A robot's turret turns ±170° on its base at up to 225°/s. A 34 mm cable bundle passes up the middle of a greased reducer and needs a clean passage that turns with the turret.

Levels are measured down from the turret's deck:
- The deck has a 50 mm bore, 25 mm deep, and three M4 threads on a 60 mm circle.
- A 50 × 72 × 8 mm shaft seal sits in the fixed reducer from 122 to 130 mm. It is fitted from below, after this part.
- Reducer bores between them are 53 mm or more.
- A plastic bush with a 42.15 mm spigot, 22 mm long, is pressed into each mouth.
- On the deck, a motor flange stands 35 mm from the axis.
- No grease may escape at the deck or past the seal.

400 are needed a year.

This part is both a cable passage and a seal's running surface, so I turn it from C45 hollow bar. The track is induction hardened and the shank ground to 49.97 mm, which also slides into the deck bore. A 42 mm bore leaves a 4 mm wall and grips the bushes.

The tube reaches 140 mm below the deck. Its last 7.5 mm taper to 46 mm, about 15°, so the seal's lip can be pushed on from below without being cut. The full diameter starts 2.5 mm below the seal.

A 68 mm flange, 6 mm thick, carries the three screws and clears the motor by about 1 mm. An O-ring groove 2.7 mm wide, centred 10 mm below the deck, closes the fit in the deck bore. The wall under it is still 2.4 mm.

The model, in OpenSCAD:

```openscad
// Harness tube. z counts up from the robot's floor: the turret's deck lies at z = 206, and the seal's underside at z = 76.

$fn = 180;

BREAK = 0.6;  // chamfer of turned edges
FIT = 0.03;
CLEAR_M4 = 4.5;

O_GROOVE = 1.6;
O_WIDTH = 2.7;
SHELF_TOP = 76;
DECK_Z = 206;
HARNESS_TUBE = 50;
TUBE_SPOTS = [30, 150, 270];  // angles on the screw circle
TUBE_SPOTS_D = 60;
TUBE_RING_Z = 196;

TUBE_FLANGE_T = 6;
TUBE_FLANGE_D = 68;
TUBE_BORE = HARNESS_TUBE - 8;
TUBE_FOOT = SHELF_TOP - 10;
SEAL_CONE = 4;  // 15 degrees, to lead a seal's lip on
SEAL_CONE_L = 7.5;

eps = 0.1;

// The bore of the O-ring that seals a spigot of this diameter.
function ring_bore(d) = d - 2 * O_GROOVE;

module ring_groove(d, z) {
    translate([0, 0, z - O_WIDTH / 2])
        rotate_extrude()
            translate([ring_bore(d) / 2, 0])
                square([(d + 2 - ring_bore(d)) / 2, O_WIDTH]);
}

module blank() {
    bore = TUBE_BORE / 2;
    tip = (HARNESS_TUBE - SEAL_CONE) / 2;
    body = (HARNESS_TUBE - FIT) / 2;
    flange = TUBE_FLANGE_D / 2;
    top = DECK_Z + TUBE_FLANGE_T;
    slope = [body - tip, SEAL_CONE_L];

    rotate_extrude()
        polygon([
            [bore + BREAK, TUBE_FOOT],
            [tip - BREAK, TUBE_FOOT],
            [tip, TUBE_FOOT] + BREAK * slope / norm(slope),
            [body, TUBE_FOOT + SEAL_CONE_L],
            [body, DECK_Z],
            [flange - BREAK, DECK_Z],
            [flange, DECK_Z + BREAK],
            [flange, top - BREAK],
            [flange - BREAK, top],
            [bore + BREAK, top],
            [bore, top - BREAK],
            [bore, TUBE_FOOT + BREAK]
        ]);
}

module screws() {
    for (angle = TUBE_SPOTS)
        rotate([0, 0, angle])
            translate([TUBE_SPOTS_D / 2, 0, DECK_Z - eps])
                cylinder(d = CLEAR_M4, h = TUBE_FLANGE_T + 2 * eps);
}

difference() {
    blank();
    screws();
    ring_groove(HARNESS_TUBE, TUBE_RING_Z);
}
```
